Over a spinning encoder disc of 16 mm diameter, a cover must carry the fixed reader and, on top, an air swivel. From the motor cap's face below (20 mm square, with a 17.97 mm pilot 1 mm high), the reader's ring board, 17.6 mm wide with a 10 mm hole and M1.6 screws 7.2 mm either side of the axis, seats at 7 mm; a 9 mm nut ends at 6.5; and the swivel's face lies at 11 mm, with M2 screws 7.1 mm from the axis, on a line turned 20° clockwise from front-to-rear, and a 6.5 mm seal bush reaching down to 8 mm that must float sideways. M2 screws at ±8 mm pass through into the motor body, end-stop blows that peak at about 600 N press down, the reader's lead leaves to the rear, and 600 a year are wanted.

The reader must be concentric with the disc, so everything round is bored from below in one chucking: 18 mm for the cap's pilot and the board, up to a roof at 7 mm; 10 mm for another half millimetre, as room over the nut; then 7 mm right through. That last bore leaves the 6.5 mm bush 0.25 mm all round to centre itself on the shaft. The board has 0.2 mm all round in its 18 mm bore, which therefore doesn't centre it: a plug stepped 10 and 7 mm, through the board's hole and into the last bore, must hold it true while its screws are tightened.

I use 6061, turned and then milled to the motor's 20 mm square, 11 mm tall. The roof is 4 mm thick, which gives the M2 and M1.6 screws at least 3 mm of thread and carries the end-stop's blows out to the walls. Four 2.2 mm holes let long screws clamp housing and cap together. A slot 5.6 mm wide in the rear wall, open at the bottom and as high as the roof, lets the reader go in with its lead attached.

CAD program (FreeCAD, mm):

```python
"""Encoder housing. Origin: its face on the motor cap. It covers the disc, and carries the reader and the swivel."""

import FreeCAD as App
import Part
from FreeCAD import Vector

LEAD = 0.3  # lead-in chamfers
MOTOR_HALF = 10
CAP_HOLES = [(i * 8, j * 8) for i in (-1, 1) for j in (-1, 1)]
CAP_HOLE_D = 2.2
STATOR_D = 18
CAP_TOP = 128
ROOF_Z, NUT_ROOM_Z, HOUSING_TOP = 135, 135.5, 139
READER_BORE = 10
READER_HOLES, READER_NOTCH = [(-7.2, 0), (7.2, 0)], 5.6
BUSH_D = 6.5
BUSH_FLOAT = 0.5
SWIVEL_HOLES = [(0, -7.1), (0, 7.1)]
PIPE_ANGLE = 70
SWIVEL_TURN = PIPE_ANGLE - 90
DOWN = Vector(0, 0, -1)


def bore(d, depth, spot, z):
    """A bore down from the level z, at an (x, y) spot."""
    return Part.makeCylinder(d / 2, depth, Vector(spot[0], spot[1], z), DOWN)


def stepped_bore(bores):
    """Bores up from the origin, as (diameter, end level), with a lead-in at the first."""
    points = [Vector(0, 0, 0), Vector(0, bores[0][0] / 2 + LEAD, 0)]
    level = LEAD
    for d, z in bores:
        points += [Vector(0, d / 2, level), Vector(0, d / 2, z - CAP_TOP)]
        level = z - CAP_TOP
    points += [Vector(0, 0, level), points[0]]
    profile = Part.Face(Part.makePolygon(points))
    return profile.revolve(Vector(0, 0, 0), Vector(0, 0, 1), 360)


def brick(x, y, z):
    """A box between two values of x, of y and of z."""
    return Part.makeBox(x[1] - x[0], y[1] - y[0], z[1] - z[0], Vector(x[0], y[0], z[0]))


def motor_block(height):
    square = (-MOTOR_HALF, MOTOR_HALF)
    block = brick(square, square, (0, height))
    corners = [e for e in block.Edges if e.BoundBox.ZLength > height / 2]
    block = block.makeFillet(1, corners)
    return block.cut([bore(CAP_HOLE_D, height, spot, height) for spot in CAP_HOLES])


HOUSING_BORES = [(STATOR_D, ROOF_Z), (READER_BORE, NUT_ROOM_Z), (BUSH_D + BUSH_FLOAT, HOUSING_TOP)]
turn = App.Rotation(Vector(0, 0, 1), SWIVEL_TURN)
HOUSING_HOLES = [tuple(turn.multVec(Vector(x, y, 0)))[:2] for x, y in SWIVEL_HOLES]

top = HOUSING_TOP - CAP_TOP
housing = motor_block(top)
housing = housing.cut(stepped_bore(HOUSING_BORES))
housing = housing.cut([bore(1.6, HOUSING_TOP - ROOF_Z, spot, top) for spot in READER_HOLES])
housing = housing.cut([bore(2, HOUSING_TOP - ROOF_Z, spot, top) for spot in HOUSING_HOLES])
housing = housing.cut(brick((-READER_NOTCH / 2, READER_NOTCH / 2), (0, MOTOR_HALF), (0, ROOF_Z - CAP_TOP)))

result = housing.removeSplitter()
Part.show(result)
```
